This is the left side of a small payload box on a drone, leaning outward by 7 degrees. Schools must be able to remake it.

Datum: the middle of the wall's length, on the box's floor, at the inner face. Heights are vertical.
- The box is 96 mm long, and the lid's underside is at 20 mm. The two end walls stand inside the ends of this wall and are glued to it.
- Two ledges tie the sides: underside at 15 mm, tabs 38 mm ahead and behind.
- The payload's shelf: underside at 5.8 mm, tabs 33.5 mm ahead and 16.5 mm behind.
- All tabs are level, 10 mm long, 2 mm thick, and reach 2 mm out.
- An antenna lead's grommet sits 1.5 mm behind the middle, 13 mm up. Its groove is 3 mm in diameter and 2 mm wide.

The shelf carries 30 g. Yearly quantity 20,000.

The wall leans but its neighbours are level, and that sets most of its sizes. It is laser-cut plywood, painted, and 2 mm thick to suit the grommet's groove.

Measured along the slope, the top edge is at 20/cos 7° = 20.15 mm. The bottom edge starts 0.25 mm up, because a leaning board's outer corner dips by that much and would otherwise lift the wall off the floor. A square laser cut then does, with no bevel.

Four slots take the ledges' and the shelf's tabs. A level tab crosses the leaning board at an angle and needs about 2.3 mm of height, so the slots are 2.45 mm high and 10.2 mm long. They carry the shelf on wood and not on glue alone. Above the ledge slots 2.7 mm of board remains.

The antenna's hole is 3 mm, 13.1 mm up the slope. The ends are square and plain, for gluing to the end walls.

CAD program (build123d, mm):

```python
"""Box left wall, drawn flat from the brief's datum: x toward the drone's tail, y up the slope, z outward from the inner face."""

import math
from build123d import *

BACK_Z = 91
PLY, LEG_T, TAPE_T, SLOT_PLAY = 2, 3, 1, 0.2
BASE_Z = BACK_Z + TAPE_T
BOX_Y = (-71.5, 24.5)
BOX_H = 20
BOX_LEAN = 7
BOX_Z = BASE_Z + PLY
ANTENNA_AT = (-25, 107)
GROMMET = (3, 4.4, 1.5)
TAB_L = 10
LEDGE_W = 16
SHELF_H = 5.8
SHELF_TABS = (-40, 10)
CUT = Mode.SUBTRACT


def slope(degrees):
    return math.tan(math.radians(degrees))


def rectangle(x0, y0, x1, y1, r=0):
    return [(x0, y0, r), (x1, y0, r), (x1, y1, r), (x0, y1, r)]


def outline(corners, plane=Plane.XY):
    """A closed wire of lines and corner arcs."""
    points, turns = [Vector(x, y) for x, y, _ in corners], []
    for k, (p, (_, _, r)) in enumerate(zip(points, corners)):
        a, b = (points[k - 1] - p).normalized(), (points[(k + 1) % len(points)] - p).normalized()
        half = math.acos(a.dot(b)) / 2
        turns.append([p + a * (r / math.tan(half)), p + (a + b).normalized() * (r / math.sin(half) - r), p + b * (r / math.tan(half))] if r else [p])
    edges = []
    for turn, following in zip(turns, turns[1:] + turns[:1]):
        edges += [Edge.make_three_point_arc(*turn)] if len(turn) == 3 else []
        edges.append(Edge.make_line(turn[-1], following[0]))
    return plane.location * Wire(edges)


def profile(corners, plane=Plane.XY):
    return Face(outline(corners, plane))


BOX_MID, BOX_L = sum(BOX_Y) / 2, BOX_Y[1] - BOX_Y[0]
LEDGE_Z = BOX_H - LEG_T - PLY  # above the box's floor
LEDGE_Y = BOX_L / 2 - PLY - LEDGE_W / 2


def flat(corners, thickness, slots=(), holes=()):
    """slots: (x, y, width, height) of the tab that enters; holes: (x, y, diameter)."""
    with BuildPart() as piece:
        with BuildSketch():
            add(profile(corners))
            for x, y, w, h in slots:
                with Locations((x, y)):
                    Rectangle(w + SLOT_PLAY, h + SLOT_PLAY, mode=CUT)
            for x, y, d in holes:
                with Locations((x, y)):
                    Circle(d / 2, mode=CUT)
        extrude(amount=thickness, dir=(0, 0, 1))
    return piece.part


def up_the_wall(height):
    return height / math.cos(math.radians(BOX_LEAN))


side = -1
holes = [(BOX_MID - ANTENNA_AT[0], up_the_wall(ANTENNA_AT[1] - BOX_Z), GROMMET[0])]

tabs = [*((s * LEDGE_Y, LEDGE_Z) for s in (1, -1)), *((side * (y - BOX_MID), SHELF_H) for y in SHELF_TABS)]
slots = [(u, up_the_wall(height + PLY / 2) + 0.12, TAB_L, PLY + 0.25) for u, height in tabs]

result = flat(rectangle(-BOX_L / 2, PLY * slope(BOX_LEAN), BOX_L / 2, up_the_wall(BOX_H)), PLY, slots, holes)
```
